Needed: the piston of a 20 t single-acting hand press, 2,000 a year. Measure from the rod's upper end face, up being positive.

- It runs in a honed steel bore of 63 mm.
- The rod is 49.9 mm across with a 1 mm chamfer. Its end has a 25 mm bore 9 mm deep with a 0.6 mm chamfer at the mouth, then an M20x1.5 thread down to 33 mm.
- With the ram up, the piston rests on the cylinder cap at +75 mm. After 120 mm of travel it lands on a ring-shaped stop, 51 to 62 mm across.
- Oil above it reaches 68 MPa, a push of 213 kN. Return springs lift the rod with up to 1.5 kN.
- Seal: a U-cup 53x63x8 with a split backup ring 1.5 mm thick.
- It must be possible to unscrew it from the rod.

The push goes straight down into the rod's end face, about 1,260 mm² after the chamfers, at some 170 MPa. On the way up the springs press the rod against the piston from below, so the screwed stud carries no working load either way. It only keeps the two together, and M20 is plenty.

I choose ductile iron from continuously cast bar. It carries that pressure, and its graphite lets it slide on the steel bore without separate bearing rings. The lands are 62.92 mm, 0.04 mm clear on each side, and the full 75 mm length keeps the piston straight.

A thread does not centre well, so a 24.97 mm pilot, 8 mm long, does that in the rod's bore. Lands, pilot, stud and seal groove are turned in one chucking to keep them true to each other.

The groove runs from 56 to 66 mm with a 53 mm floor. The backup ring lies under the seal, where the oil would push it into the gap. Two 6 mm holes in the top take a pin spanner.

The part in CadQuery (millimetres):

```python
"""Piston."""

from math import radians, tan
import cadquery as cq

bore_d = 63
relief_w = 3
spanner_hole = 6
spanner_depth = 6
cap_spanner_r = 22
piston_l = 75
seal_d = 53
seal_groove = (56, 66)
stud_d = 20
stud_relief_d = 17.8
stud_l = 30
pilot_d, pilot_l = 25, 8  # centres the piston in the rod

land, pilot = bore_d - 0.08, pilot_d - 0.03
piston = (
    cq.Workplane("XZ")
    .polyline([
        (0, -stud_l),
        (stud_d / 2 - 1, -stud_l),
        (stud_d / 2, -stud_l + 1),
        (stud_d / 2, -pilot_l - relief_w),
        (stud_relief_d / 2, -pilot_l - relief_w),
        (stud_relief_d / 2, -pilot_l),
        (pilot / 2 - 0.5, -pilot_l),
        (pilot / 2, -pilot_l + 0.5),
        (pilot / 2, 0),
        (land / 2 - 0.5, 0),
        (land / 2, 0.5),
        (land / 2, seal_groove[0]),
        (seal_d / 2, seal_groove[0]),
        (seal_d / 2, seal_groove[1]),
        (land / 2, seal_groove[1]),
        (land / 2, piston_l - 1),
        (land / 2 - 1, piston_l),
        (0, piston_l),
    ])
    .close()
    .revolve(360, (0, 0), (0, 1))
)

# spanner holes, with the point of a 118 degree drill
drill = (
    cq.Workplane("XZ")
    .polyline([
        (0, piston_l),
        (spanner_hole / 2, piston_l),
        (spanner_hole / 2, piston_l - spanner_depth),
        (0, piston_l - spanner_depth - spanner_hole / 2 / tan(radians(118 / 2))),
    ])
    .close()
    .revolve(360, (0, 0), (0, 1))
)
for x in (-cap_spanner_r, cap_spanner_r):
    piston = piston.cut(drill.translate((x, 0, 0)))

result = piston
```
